A cable chain 300 mm wide and 80 mm high runs in a steel floor trough, 396 mm wide inside. Beyond the chain's fixed end, loose cables lie on the trough's floor, and the moving upper run would drag over them. This part carries and guides one edge of that run.

Heights are from the trough's underside. The chain runs centred, 48 mm from each wall, with its underside at 86 mm. Its solid cheeks are 20 mm wide. Keep everything below 82 mm free. Each 2,000 mm length of trough has two 7 mm holes in the wall, 500 mm either side of its middle and 99 mm up. Allow 15 kg per metre of loaded chain, shared by two edges, at up to 3 m/s. Dry hall. 40 a year.

The chain needs a ledge under its cheek and a wall beside it, and both must hang from the trough's side. One folded strip does all three: up the wall, across, down as a guide face, then out as a ledge.

The guide face stands 44 mm from the wall, which leaves the chain 4 mm of play. The inside bend radius is 3 mm, so the corner ends 1 mm before the edge of a centred chain. Over the last 3 mm of its play the chain's edge rides up the bend, which pushes it back toward the middle. The ledge reaches 72 mm, 24 mm under the chain, so the whole 20 mm cheek bears on it. Its top is at 85.5 mm and its underside at 82.5 mm, clear of the cables.

The load is only about 75 N per metre, so 3 mm galvanised sheet is ample, and it takes M6 threads directly. No nut is needed behind the sheet, where nobody could hold one. The length of 1,998 mm leaves a 2 mm joint between rails.

Square ends are not good enough. An M6 screw in a 7 mm hole can sit 0.5 mm high or low. With one screw high and the other low, 1,000 mm apart, the rail tilts and its ends stand 1 mm off. At a joint the cheeks can then strike a sharp step of 2 mm at 3 m/s, and a low end hangs at 81.5 mm, in the space that must stay free.

So the ledge's top, the guide face and the bend between them slope away smoothly at both ends, 1.5 mm deep over 15 mm. The slopes are ground into the sheet, which leaves 1.5 mm; an end bent down would reach below 82 mm. Grinding takes the zinc off there, which a dry hall allows. When the rail is fitted, it must be pushed up until both screws touch the tops of their holes, and held there while they are tightened. That levels the rails, with the ledge's top at 86 mm and its underside at 83 mm, and the slopes take up the small steps that remain.

CAD program (FreeCAD, mm):

```python
"""Glide rail. Past the chain's fixed end it guides the upper run, and carries it over the cables that lie in the trough.

The trough runs along y. x = 0 is the inner face of its wall; z = 0 is the middle of the ledge's thickness, 84 mm above the trough's underside.
"""

import math
import FreeCAD as App
import Part
from FreeCAD import Vector

TROUGH_L = 2000
GLIDE_T, GLIDE_GUIDE, GLIDE_W, GLIDE_H, GLIDE_SCREW_Z = 3, 44, 72, 38, 15  # glide rails; guide face and ledge from the trough's wall
RUN_ON, RUN_ON_L = 1.5, 15  # depth and length of the slopes at the ends, which lead the cheeks over a joint
X = Vector(1, 0, 0)


def spread(count, length):
    """The middles of equal parts of a length."""
    return [(k + 0.5) * length / count - length / 2 for k in range(count)]


def edges_at(shape, corners):
    """The edges along y through the given (x, z) corners."""
    return [e for e in shape.Edges
            if any(e.CenterOfMass.distanceToPoint(Vector(x, 0, z)) < 0.01 for x, z in corners)]


def run_on_section(s, k):
    """Outline of the run-on cut at end s, k slope depths into the rail's faces."""
    x, z = GLIDE_GUIDE - k * RUN_ON, GLIDE_T / 2 - k * RUN_ON
    y = s * (length / 2 + (k - 1) * RUN_ON_L)
    r = GLIDE_T + k * RUN_ON
    m = r * (1 - math.sqrt(0.5))
    far = 100
    a, b = Vector(x, y, far), Vector(x, y, z + r)
    c, d = Vector(x + r, y, z), Vector(far, y, z)
    e = Vector(far, y, far)
    return Part.Wire([
        Part.LineSegment(a, b).toShape(),
        Part.Arc(b, Vector(x + m, y, z + m), c).toShape(),
        Part.LineSegment(c, d).toShape(),
        Part.LineSegment(d, e).toShape(),
        Part.LineSegment(e, a).toShape(),
    ])


GLIDE_SCREWS = spread(2, TROUGH_L)
length = TROUGH_L - 2
t = GLIDE_T
top = GLIDE_H + t / 2

outline = [(0, 0), (0, top), (GLIDE_GUIDE, top), (GLIDE_GUIDE, t / 2), (GLIDE_W, t / 2),
           (GLIDE_W, -t / 2), (GLIDE_GUIDE - t, -t / 2), (GLIDE_GUIDE - t, top - t), (t, top - t), (t, 0)]
points = [Vector(x, -length / 2, z) for x, z in outline]
sheet = Part.Face(Part.makePolygon(points + points[:1])).extrude(Vector(0, length, 0))

# bends: inside radius t, outside radius 2 t
sheet = sheet.makeFillet(t, edges_at(sheet, [(t, top - t), (GLIDE_GUIDE - t, top - t), (GLIDE_GUIDE, t / 2)]))
sheet = sheet.makeFillet(2 * t, edges_at(sheet, [(0, top), (GLIDE_GUIDE, top), (GLIDE_GUIDE - t, -t / 2)]))

for y in GLIDE_SCREWS:
    sheet = sheet.cut(Part.makeCylinder(6 / 2, t + 2, Vector(-1, y, GLIDE_SCREW_Z), X))

for s in (-1, 1):  # ground into the guide face, the bend and the ledge's top
    # the cut starts clear of the rail's faces and runs on past its end
    sheet = sheet.cut(Part.makeLoft([run_on_section(s, k) for k in (-1, 2)], True, True))

result = sheet
Part.show(result)
```
